One board behind a stacker's rear cover carries its 24 V electrics, and 300 are needed a year. It is screwed to the rear edges of two steel walls, welded into the chassis, each 15.9 mm thick with its middle 302 mm from the centreline and M6 threads at mid-height and 190 mm above and below. It holds four units with four M5 screws each (bases 210 x 150, 170 x 150, 150 x 110 and 150 x 90 mm), five with two M5 screws each (150 x 80, 120 x 40, 90 x 70 and two of 90 x 28 mm) and a circuit board on four M3 standoffs at 150 x 90 mm; together they weigh about 6.5 kg and shed heat, and thick cables come from behind through 60 mm grommets.

Motor controllers shed their heat through their bases, so the board has to spread it. That speaks for aluminium: 5052-H32 sheet, 6.35 mm thick. It weighs under 5 kg, where steel of that thickness would weigh 14, and it is thick enough to tap M5 and M3 directly. No nuts are needed behind, where nobody can reach.

The sheet is 640 x 440 mm, which takes in both rows of wall screws with 18 mm to the edge. The six holes for these M6 screws are 9 mm wide, because welded walls can be 2 mm off. The usual 6.6 mm would allow the two rows to be only 0.6 mm off their 604 mm spacing; 9 mm allows 3 mm. The 10 mm screw heads would barely cover such holes, so washers 18 mm wide go under them.

I put the two biggest controllers in the lower corners, with the contactor and main fuse between them, so the heavy current runs short. The smaller drive, converter and safety unit stand at the sides above, and the circuit board sits top centre. Three 60 mm cable holes lie in a row near mid-height, between the upper and lower units. The outline, the cable holes and the wall screws' holes are laser cut flat. The 30 threaded holes are narrower than the sheet is thick, the M3 ones too narrow for the laser, so it only marks their centres; they are then drilled, 4.2 mm for M5 and 2.5 mm for M3, and tapped.

The part in build123d (millimetres):

```python
"""Panel, drawn lying flat about its middle: on the truck x points to the right side, y up and z to the rear, where the units sit."""

from build123d import *

T6 = 6.35
T16 = 15.88
WALL_HOLE = 9  # for M6 with wide washers: the welded walls can stand 2 off
X, Y, Z = Vector(1, 0, 0), Vector(0, 1, 0), Vector(0, 0, 1)
SIDES = (-1, 1)
WALL_Y = 294
PANEL_SIZE = (640, 440)
PANEL_SCREWS = (-190, 0, 190)
PANEL_WAYS = [(-80, 5), (80, 5), (215, 5)]
PANEL_UNITS = {
    "Traction controller": (-185, -130, 210, 150, 52, 4),
    "Pump controller": (205, -130, 170, 150, 52, 4),
    "Main contactor": (15, -165, 90, 70, 55, 2),
    "Main fuse": (15, -75, 120, 40, 35, 2),
    "Steering fuse": (0, -28, 90, 28, 30, 2),
    "Control fuse": (0, 12, 90, 28, 30, 2),
    "Steering drive": (-215, 30, 150, 90, 38, 4),
    "Converter": (-215, 150, 150, 80, 40, 2),
    "Safety controller": (215, 130, 150, 110, 46, 4),
}
BOARD_AT = (0, 135)
BOARD_HOLES = (150, 90)


def at(origin, z=Z, x=None):
    """A place whose own z and x point the given ways."""
    z = Vector(z).normalized()
    return Plane(origin, x or (Y if abs(z.X) > 0.9 else X - z * z.X), z).location


def outline(*corners):
    """A closed outline; a corner's third number rounds it."""
    with BuildSketch() as sketch:
        Polygon(*[c[:2] for c in corners], align=None)
        for x, y, *radius in corners:
            if radius and radius[0]:
                fillet(sketch.vertices().sort_by_distance((x, y, 0))[0], radius[0])
    return sketch.sketch


def oblong(x0, x1, y0, y1, r=0):
    return outline((x0, y0, r), (x1, y0, r), (x1, y1, r), (x0, y1, r))


def grid(w, h, x=0, y=0):
    return [(x + a * w / 2, y + b * h / 2) for a in SIDES for b in SIDES]


def boss(d, length, way, *points, mode=Mode.ADD):
    with Locations(*[at(p, way) for p in points]):
        Cylinder(d / 2, length, align=(Align.CENTER, Align.CENTER, Align.MIN), mode=mode)


def drill(d, depth, way, *points):
    boss(d, depth, way, *points, mode=Mode.SUBTRACT)


def holes(d, t, points):
    """Holes through a plate that lies on z = 0."""
    drill(d, t, Z, *[(x, y, 0) for x, y in points])


def plate(sketch, t):
    extrude(sketch, t, dir=Z)


def unit_screws(y, z, w, h, depth, count):
    return grid(w - 16, h - 20, y, z) if count == 4 else [(y + s * (w / 2 - 8), z) for s in SIDES]


w, h = PANEL_SIZE
with BuildPart() as part:
    plate(oblong(-w / 2, w / 2, -h / 2, h / 2, 10), T6)
    holes(WALL_HOLE, T6, [(s * (WALL_Y + T16 / 2), z) for s in SIDES for z in PANEL_SCREWS])
    holes(60, T6, PANEL_WAYS)
    holes(5, T6, [p for unit in PANEL_UNITS.values() for p in unit_screws(*unit)])
    holes(3, T6, grid(*BOARD_HOLES, *BOARD_AT))

result = part.part
```
